An operator's screen stands on a polished stainless tube, 32 mm outside and 28 inside, with a flange welded to each end: one sits on a 15 mm deck and one under the screen's housing, so 240 are used a year. Four M5 screws on a 33 mm square come through the deck or the housing's floor into each flange, and the panel's wires run down inside the tube. A 50 N push on the screen's top edge, 448 mm above the deck, is the worst load.

The lower flange decides the size. The push makes 50 x 448 = 22.4 N m, and the flange tips about its edge. At 58 mm across, the far pair of screws is 45.5 mm from that edge and takes about 230 N each, which 6 mm of tapped plate carries without nuts. The upper flange sees a smaller moment, so one part serves both ends.

It is laser cut from 6 mm stainless 304, like the tube it is welded to, and then tapped right through. The bore is 32.3 mm: the tube enters the plate and can be welded in it, and its inside stays open for the wires. Between bore and threads there are 4.7 mm, and 3.2 mm outside them, so the disc is hardly larger than the screws ask for.

A plain ring couldn't be screwed to anything, so four M5 holes go right through the plate, 16.5 mm each way from the middle. The program draws them at the thread's full 5 mm; the laser must cut them at 4.2 mm, to leave metal for the tap.

CAD program (CadQuery, mm):

```python
"""Pole flange."""

import cadquery as cq

POLE_D = 32
FLANGE_D = 58
FLANGE_T = 6
FLANGE_BOLTS = 33  # side of the square on which the screws stand

result = (
    cq.Workplane("XY")
    .circle(FLANGE_D / 2)
    .circle((POLE_D + 0.3) / 2)
    .extrude(FLANGE_T)
    # M5, drawn at the thread's full diameter; cut at 4.2 and tapped
    .pushPoints([(x, y) for x in (-FLANGE_BOLTS / 2, FLANGE_BOLTS / 2) for y in (-FLANGE_BOLTS / 2, FLANGE_BOLTS / 2)])
    .circle(5 / 2)
    .cutThruAll()
)
```
